Design the outer arm of the lower scissor stage in a lift table, one per side, 600 a year. Positions are (along, up) in mm from the middle pivot.

- Roller pin, 25 diameter, at (−849.7, −23). The roller is 64 in diameter, 36 wide over its bushes, and turns inside the arm.
- Middle pivot boss, 54, at (0, 0).
- Knee eye, 54 round, at (849.7, 23). Its tongue goes inside.
- Cylinder shaft sleeve, 40, at (−672, −18).
- Cross beam's end, 120 × 80, at (−770, −3).
- Threaded inserts, 18, at (−42, 0), (809, 12) and (−706, −30).

With the table closed, the track lies 32 below the roller pin and the arm must clear it. Width at most 50, because another arm passes alongside.

At worst the cylinder pushes on the shaft with 48 kN, toward the roller end and 12° off the arm's line. The knee eye holds the arm back.

Between shaft and knee the arm is pulled with 48 × cos 12° = 47 kN and bent as well, while a roller has to turn inside one end. That calls for a hollow section: S355 tube, 100 × 50 × 6 mm. At the middle boss, where 54 mm is cut from both walls, about 915 mm² remain. The pull there is 51 N/mm², which leaves most of the strength for bending.

The end pins lie 27 mm from the nearer edge. The rounded nose therefore clears the track by 5 mm, and the roller stands out by the same 5 mm.

Inside, the tube is 38 wide, so the roller's 36 fits. The lower wall is opened over that width to 40 mm past the pin, which makes a fork. Both ends slant at 45°, and the knee end is coped for the eye.

The tube is sawn, then milled and drilled. All holes pass through both walls, so the same arm fits front and rear.

The model, in build123d:

```python
"""Lower outer arm."""

import math
from build123d import *

ARM_L, ARM_H, ARM_W = 1700, 100, 50  # length between the end pins
DRIVEN_ARM_T = 6
BOSS_D, NOSE_ANGLE = 54, 45
END_V = ARM_H / 2 - BOSS_D / 2
END_U = math.sqrt((ARM_L / 2) ** 2 - END_V**2)
LOW_END, MIDDLE, HIGH_END = (-END_U, -END_V), (0, 0), (END_U, END_V)
CAP_T = 4
NOSE_TRIM = 14  # leaves a weld groove between boss and edge wall
FORK_SLOT, FORK_DEPTH, FORK_CORNER = 40, 12, 8  # the opening in the edge wall, from the pin
AXLE_D = 25
KEEPER_REACH = 42
INSERT_D = 18
KEEPER_TURN = 15  # at the high end of the lower outer arms
SHAFT_AT = (-672, -18)
SLEEVE_D = 40
SHAFT_KEEPER_REACH = 36
SHAFT_KEEPER_TURN = 200


def polar(at, reach, angle):
    return at[0] + reach * math.cos(math.radians(angle)), at[1] + reach * math.sin(math.radians(angle))


def tube_section(wide, high, wall):
    with BuildSketch() as section:
        RectangleRounded(wide, high, 2 * wall)
        RectangleRounded(wide - 2 * wall, high - 2 * wall, wall, mode=Mode.SUBTRACT)
    return section.sketch


LOWER_BOLTS = [polar(MIDDLE, KEEPER_REACH, 180), polar(HIGH_END, KEEPER_REACH, 180 + KEEPER_TURN), polar(SHAFT_AT, SHAFT_KEEPER_REACH, SHAFT_KEEPER_TURN)]
wall = DRIVEN_ARM_T
bolts = LOWER_BOLTS
sleeves = [SHAFT_AT]

with BuildPart() as tube:
    extrude(Plane.YZ * tube_section(ARM_W, ARM_H, wall), amount=END_U + BOSS_D, both=True)
    with BuildSketch(Plane.XY.offset(-ARM_H / 2)):
        with Locations((FORK_SLOT - END_U, 0)):
            RectangleRounded(FORK_SLOT + 2 * BOSS_D, ARM_W - 2 * wall, FORK_CORNER, align=(Align.MAX, Align.CENTER))
    extrude(amount=FORK_DEPTH, mode=Mode.SUBTRACT)
    with BuildSketch(Plane.XZ):
        with BuildLine():
            nose, knee = polar(LOW_END, BOSS_D / 2, 180 - NOSE_ANGLE), polar(HIGH_END, BOSS_D / 2 - CAP_T, -NOSE_ANGLE)
            heel = RadiusArc((-END_U, -ARM_H / 2), nose, BOSS_D / 2) @ 0
            Polyline(nose, polar(nose, ARM_H, 90 - NOSE_ANGLE), polar(knee, ARM_H, 90 - NOSE_ANGLE), polar(knee, -ARM_H, 90 - NOSE_ANGLE), (-END_U, -ARM_H), heel)
        make_face()
    extrude(amount=ARM_W, both=True, mode=Mode.INTERSECT)
    with BuildSketch(Plane.XZ):
        with Locations((END_U - NOSE_TRIM, END_V), (END_U, END_V - 2 * CAP_T)):
            Rectangle(BOSS_D, BOSS_D, align=(Align.MIN, Align.MIN))
        for d, places in ((BOSS_D, (MIDDLE, HIGH_END)), (AXLE_D, [LOW_END]), (INSERT_D, bolts), (SLEEVE_D, sleeves)):
            for place in places:
                with Locations(place):
                    Circle(d / 2)
    extrude(amount=ARM_W, both=True, mode=Mode.SUBTRACT)

result = tube.part
```
